We need a return spring for the middle joint of a prosthetic index finger. It straightens the finger after a knock and holds it up against its own weight: about 15 N mm at the joint with the finger straight, rising as it bends by a further 98°.

It sits on a 6.4 mm hub round the joint's axis, in a slot 6.1 mm wide. Seen from that axis, one end presses on a ledge 4.4 mm behind it, 6.6 to 7.9 mm toward the knuckle. The other presses on a roof 4.5 mm behind it, which runs to 9.7 mm toward the fingertip. A coupling rod comes within 4.6 mm of the axis on the pad side when the finger is straight.

Draw it as it sits with the joint bent by 21°. Sweat reaches it. 600 a year.

A torsion spring fits round the hub and needs nothing but two surfaces to press on. Sweat rules out plain spring wire, so it is stainless 301, wound on a wire bender.

The wire is 0.7 mm thick on a mean radius of 3.8 mm. That leaves 6.9 mm inside, free on the hub, and 4.15 mm outside, clear of the rod. Seven coils at 0.72 mm pitch take 5.8 mm of the 6.1 mm slot; an eighth wouldn't fit.

About 168 mm of wire gives a rate of 193,000 × 0.01179 / 168 = 13.5 N mm per radian. The 15 N mm at a straight finger therefore takes 65° of preload. In a fist the torque reaches 38 N mm and the wire about 1,220 MPa at the inside of the coils, where their curvature adds 7%, which is high; its life is to be tested.

The legs are straight, 7.9 and 9 mm long, and lean by 2° toward the surfaces that they press on.

CAD program (FreeCAD, mm):

```python
"""Index spring."""

import math

import FreeCAD as App
import Part
from FreeCAD import Vector

SHORT = 35
SHORT_BEND, CURL = 82.5, 96  # the middle joint stands at CURL when the knuckle is bent so far
INDEX_BEND = 11
ROD_ANCHOR, ROD_PIN = (7, -4.9), (4.3, 6.7)  # on the lug, on the outer segment
SPRING_WIRE = 0.7
SPRING_R = 3.8
SPRING_COILS = 7
SPRING_PITCH = 0.72
SPRING_LEGS = ((7.9, 2), (9, 2))  # length and lean of the leg in the inner and in the outer segment


def turned(point, angle):
    c, s = math.cos(math.radians(angle)), math.sin(math.radians(angle))
    return point[0] * c - point[1] * s, point[0] * s + point[1] * c


def rod_span(length, bend, curl):
    x, y = turned(ROD_PIN, curl)
    return Vector(*turned((length + x, y), bend), 0) - Vector(*ROD_ANCHOR, 0)


def rod_length(length):
    return round(rod_span(length, SHORT_BEND, CURL).Length, 2)


def curl_of(length, bend):
    """The middle joint's angle that the coupling rod gives."""
    low, high = -20, 125
    for _ in range(30):
        curl = (low + high) / 2
        low, high = (curl, high) if rod_span(length, bend, curl).Length > rod_length(length) else (low, curl)
    return curl


INDEX_CURL = curl_of(SHORT, INDEX_BEND)


def spring_leg(outer):
    """Root and tip of a leg of the finger spring, about the middle joint of the segment that it presses on."""
    length, lean = SPRING_LEGS[outer]
    side = 1 if outer else -1
    return turned((0, -SPRING_R), -side * lean), turned((side * length, -SPRING_R), -side * lean)


def spring_wrap(curl):
    return 360 * SPRING_COILS + curl - SPRING_LEGS[0][1] - SPRING_LEGS[1][1]


def spring_rise(curl):
    return SPRING_PITCH * spring_wrap(curl) / 360


curl = INDEX_CURL

rise = spring_rise(curl)
root, tip = (Vector(*p, -rise / 2) for p in spring_leg(False))
outer_root, outer_tip = (Vector(*turned(p, curl), rise / 2) for p in spring_leg(True))

coil = Part.makeHelix(SPRING_PITCH, rise, SPRING_R)
coil.Placement = App.Placement(
    Vector(0, 0, -rise / 2), App.Rotation(Vector(0, 0, 1), SPRING_LEGS[0][1] - 90)
)
wire = Part.Wire(
    [Part.makeLine(tip, root)] + coil.Edges + [Part.makeLine(outer_root, outer_tip)]
)
profile = Part.Wire([Part.Circle(tip, root - tip, SPRING_WIRE / 2).toShape()])
spring = wire.makePipeShell([profile], True, False)

result = spring
Part.show(result)
```
